- Joins a cable clamp, a thyristor module and a bypass relay in a 600 V motor soft starter.
- Current: 25 A running, 100 A for 10 s; 8.5 kA fault peak, with a parallel bar 30 mm away.
- Origin: module centre, level with its terminals; y toward the clamp, z forward, mm.
- Module terminal: M5 at (0, 25), face 12 x 12. Screw head and washer stand 4.9 high.
- Another bar ends at y 11; keep 8 clear.
- Relay lug: 12 wide, contact face at x −11 looking to −x, M5 hole at y 53, z 17.5. The relay's body begins at z 9, above the module screw, and ends at y 45.5, beside the lug's hole.
- Current transformer, on one of the two bars: window 12.5 x 3.5 at y 61.3 to 83.3, threaded on from the clamp end.
- Housing slot at y 83.5, 13.4 x 4.4.
- Clamp cage: 12.6 wide inside, y 86 to 101; presses cables on both faces with 6.3 kN.
- Two per starter, 40,000 a year.

A flat bar of 12 x 3 mm suits every neighbour. It passes the transformer's 12.5 mm window and the 12.6 mm cage, and with the screw head it stands 7.9 mm high under a relay that begins at 9. At 100 A it carries 100 / 36 = 2.8 A/mm².

Copper ETP conducts well and bends cold, so a progressive die can pierce, blank and fold the bar at 40,000 a year. Tin keeps the contact faces from oxidising.

The relay's tab is folded up from one edge, which leaves the clamp end straight for the transformer. It is 14 mm wide to back the whole lug. The inside bend radius is one thickness, 3 mm, and the 5.5 mm hole starts 8.75 mm above the bend, so folding does not distort it.

The bar starts at y 19, 8 mm from its neighbour, and ends at y 101, so the cables bear on it over the cage's full length.

In a fault, 0.2 x 8.5² / 0.03 = 480 N/m over 58 mm bends it edgewise with 0.2 N m, or 3 MPa.

The part in build123d (millimetres):

```python
"""Short busbar."""

from build123d import *

DRAFT = 0.5
MODULE_TERMINALS_Y = (25, 5, -15)
GATE_Y = -29
BAR_W, BAR_T, BAR_END, BAR_HOLE, BAR_LAP, BAR_CORNER = 12, 3, 101, 5.5, 6, 1.5
TAB_W = 14
TAB_X = -11
TAB_H = 25
TAB_HOLE_Z = 17.5
SHORT_TAB_Y = 53
BAY_X, BAY_L, DETOUR_W = -12, 16, 8  # only for a bar with a detour; this one has none
CENTRE = ((0, 0),)
END = Plane.XZ  # sketches on the ends: X across, Y depth; offsets count toward -Y, away from the clamp


def pad(start, end, size, spots=CENTRE, taper=DRAFT, plane=Plane.XY, mode=Mode.ADD):
    """Sketches a rectangle or a diameter at each spot on level start, and extrudes it to level end, narrowing by taper."""
    with BuildPart(mode=Mode.PRIVATE) as feature:
        with BuildSketch():
            Rectangle(*size) if isinstance(size, tuple) else Circle(size / 2)
        extrude(amount=abs(end - start), taper=taper)
    way = Rot(180 if end < start else 0, 0, 0)
    with Locations(*[plane.location * Pos(x, y, start) * way for x, y in spots]):
        add(feature.part, mode=mode)


def pocket(*sizes, **options):
    pad(*sizes, mode=Mode.SUBTRACT, **options)


def rounded(points):
    """A polygon through corners given as x, y and radius."""
    with BuildSketch() as polygon:
        Polygon(*[p[:2] for p in points], align=None)
        for radius in sorted({p[2] for p in points} - {0}):
            fillet([polygon.vertices().sort_by_distance(p[:2])[0] for p in points if p[2] == radius], radius)
    return polygon.sketch


def strip(plane, path, thickness, radius, width):
    """Sheet bent along the middle line path, with that inside radius."""
    with BuildSketch(plane) as section:
        with BuildLine():
            FilletPolyline(path, radius=radius + thickness / 2)
        trace(line_width=thickness)
    extrude(section.sketch, width / 2, dir=plane.z_dir, both=True)


SHORT_BAR = {"start": MODULE_TERMINALS_Y[0] - BAR_LAP, "end": BAR_END, "holes": MODULE_TERMINALS_Y[:1], "tab": SHORT_TAB_Y, "detour": False}


def bar_sides(sizes, tab_x):
    """Corners of a phase bar as x, y and radius: up its outer side, and down the inner one, where the tab reaches to tab_x."""
    def step_out(to_x, from_x, middle, length):
        return [(from_x, middle - length / 2), (to_x, middle - length / 2), (to_x, middle + length / 2), (from_x, middle + length / 2)]

    x = BAR_W / 2
    bay = step_out(BAY_X, x, GATE_Y, BAY_L) if sizes["detour"] else []
    detour = step_out(BAY_X - DETOUR_W, -x, GATE_Y, BAY_L + 2 * DETOUR_W) if sizes["detour"] else []
    outer = [(x, sizes["start"]), *bay, (x, sizes["end"])]
    inner = [(-x, sizes["start"]), *detour, *step_out(tab_x, -x, sizes["tab"], TAB_W), (-x, sizes["end"])]
    return [[(u, v, 0 if u == tab_x else BAR_CORNER) for u, v in side] for side in (outer, inner[::-1])]


sizes = SHORT_BAR

middle_x = TAB_X - BAR_T / 2
outer, inner = bar_sides(sizes, TAB_X + BAR_T)
with BuildPart() as bar:
    with BuildSketch():
        add(rounded(outer + inner))
        with Locations(*[(0, y) for y in sizes["holes"]]):
            Circle(BAR_HOLE / 2, mode=Mode.SUBTRACT)
    extrude(amount=BAR_T)
    strip(END.offset(-sizes["tab"]), [(-BAR_W / 2, BAR_T / 2), (middle_x, BAR_T / 2), (middle_x, TAB_H)], BAR_T, BAR_T, TAB_W)
    pocket(TAB_X, TAB_X - BAR_T, BAR_HOLE, [(sizes["tab"], TAB_HOLE_Z)], taper=0, plane=Plane.YZ)

result = bar.part
```
